The rear of a vehicle's cabinet has an opening 576 mm wide and 1,528 high, and this piece closes it while letting operators see cassettes that stand from 56 to 656 and from 841 to 1,441 mm above its bottom edge. From the opening's middle and bottom edge, two outside hinges have M5 screw pairs, 30 mm apart, at 271.5 to one side, centred at heights 228 and 1,328; on the other side a 19 × 16 cam lock sits at 262, height 813, its cam turning 16 mm behind the outer face, and at height 743 a rubber buffer at 252 meets the inner face, while a safety sensor at 215 faces a 36 mm steel square glued to it. Panes of 4 mm polycarbonate are taped to the inner face and lap 10 mm behind the metal all round. It is opened by hand, indoors, and 150 are made a year.

What's asked is mostly window, with a frame stiff enough to shut against one buffer. I use 1.5 mm 5052 sheet, laser-cut, with a rim bent in on all four edges, then powder coated. The metal weighs 1.3 kg.

At 570 × 1,522 mm it has a gap of 3 mm all round. The rims are 14 deep, which stiffens the edges and stays 2 mm clear of the lock's cam. They stop 3 mm short of the corners, so nothing has to be welded.

Two windows of 470 × 630 follow the two cassette heights and hide about 20 mm at the bottom of each. Between them a 160 mm band remains for lock, buffer and the sensor's target. The 50 mm strips at the sides carry the hinge screws. The lock's hole is round with two flats, so the barrel can't turn.

CAD program (OpenSCAD, mm):

```openscad
// Door, placed as in the vehicle: x = -700 is its outer face, y = 0 the opening's middle,
// with the hinges toward +y, and z = 372 the opening's bottom edge.

$fn = 96;

LENGTH = 1400;
NOSE = LENGTH / 2;
SKIN = 1.5;
DOOR_Y = 285;
DOOR_Z = [375, 1897];
DOOR_RIM = 14;
DOOR_WINDOW = [470, 630, 25];  // width, height, corner radius
DOOR_WINDOW_Z = [760, 1550];
HINGE_Y = 286.5;
HINGE_Z = [600, 1700];
HINGE_PITCH = 30;
LOCK_AT = [-262, 1185];
CLEAR_5 = 5.5;  // clearance hole for M5

z0 = DOOR_Z[0];
z1 = DOOR_Z[1];
edge = 2 * SKIN;
eps = 0.01;

function hinge_screws(side) =
    [for (z = HINGE_Z, k = [-1, 1]) [HINGE_Y + side * HINGE_PITCH / 2, z + k * HINGE_PITCH / 2]];

// Rectangle from x = 0 to depth, centred on y, with its two corners at x = 0 rounded.
module tray(width, depth, r) {
    hull() {
        for (s = [-1, 1])
            translate([r, s * (width / 2 - r)])
                circle(r);
        translate([r, -width / 2])
            square([depth - r, width]);
    }
}

// Section of the folded sheet: outer face at x = 0, a rim along each side; inside bend radius SKIN.
module bent(width) {
    difference() {
        tray(width, DOOR_RIM, 2 * SKIN);
        translate([SKIN, 0])
            tray(width - 2 * SKIN, DOOR_RIM, SKIN);
    }
}

module rounded(width, height, r) {
    offset(r = r)
        square([width - 2 * r, height - 2 * r], center = true);
}

module door_window() {
    rounded(DOOR_WINDOW[0], DOOR_WINDOW[1], DOOR_WINDOW[2]);
}

// Cut-out of a 19 mm cam lock
module lock_cutout() {
    intersection() {
        circle(d = 19.2);
        square([20, 16.2], center = true);
    }
}

difference() {
    union() {
        // Skin with the side rims
        translate([-NOSE, 0, z0 + edge])
            linear_extrude(z1 - z0 - 2 * edge)
                bent(2 * DOOR_Y);
        // Skin with the top and bottom rims
        translate([-NOSE, DOOR_Y - edge, (z0 + z1) / 2])
            rotate([90, 0, 0])
                linear_extrude(2 * (DOOR_Y - edge))
                    bent(z1 - z0);
    }

    // Openings through the skin, drawn in y and z
    translate([-NOSE - eps, 0, 0])
        rotate([90, 0, 90])
            linear_extrude(SKIN + 2 * eps) {
                for (z = DOOR_WINDOW_Z)
                    translate([0, z])
                        door_window();
                for (p = hinge_screws(-1))
                    translate(p)
                        circle(d = CLEAR_5);
                translate(LOCK_AT)
                    lock_cutout();
            }
}
```
